- Keeps fingers, paper scraps and wrapping out of the open gear that turns a forklift's roll clamp.
- Datum: the gear's axis, at the front face of the fixed plate behind it.
- The gear's teeth reach a radius of 258 mm.
- A rotating plate faces the fixed one, 70 mm in front of it, and must never be touched.
- A pinion meshes at the top. It has its own cover, which takes over within 32° either side of the vertical.
- The fixed plate reaches 315 mm to each side of the axis.
- Load: knocks from loose wrapping and from boots; no working force.
- Dust and rain; water must be able to run out.
- The fixed plate is upright when the mast is, and leans back with it by up to 12°.
- 300 trucks a year, one each.

A ring-shaped gap calls for a ring-shaped wall, and a rolled strip gives it without tooling. I use 3 mm S235, 64 mm wide, rolled to an inside radius of 268 mm and welded by one edge to the fixed plate.

The radius leaves 10 mm over the teeth, enough for a strip that is not perfectly round. The width leaves 6 mm to the rotating plate. That gap is the compromise: the plate never rubs, water drains over the front edge while the mast is upright, and a finger cannot readily reach the teeth.

With the mast leaning back 12°, the strip's front edge stands 13 mm above the welded one, and without a hole the water held at the bottom would reach the teeth. So the strip has an 8 mm drain hole at its lowest point, centred 8 mm from the fixed plate. That leaves 4 mm of strip for the weld, and the water that stays behind the hole is less than 1 mm deep. The teeth lie 13 mm in from the strip's outer face, too far for a fingertip through so small a hole.

The strip covers 296° and stays open for 64° at the top, where the pinion's cover takes over. Developed, it is about 1.39 m long, so it is cut as one straight piece.

The model, in OpenSCAD:

```openscad
// Gear guard. z runs forward from the fixed plate, along the gear's axis; y points up.

$fn = 96;

RING_H = 70;
RING_R = 268;  // inside of the rolled strip
RING_T = 3;
RING_FROM = 122;  // the strip runs from here, under the gear, to RING_TO
RING_TO = 418;
DRAIN_D = 8;  // the drain hole, and its middle from the fixed plate
DRAIN_Z = 8;

module arc_band(r, t, from, to, h) {
    rotate([0, 0, from])
        rotate_extrude(angle = to - from, $fn = 360)
            translate([r, 0])
                square([t, h]);
}

difference() {
    arc_band(RING_R, RING_T, RING_FROM, RING_TO, RING_H - 6);

    // at the lowest point: it drains the strip while the mast leans back
    translate([0, -280, DRAIN_Z])
        rotate([-90, 0, 0])
            cylinder(d = DRAIN_D, h = 20);
}
```
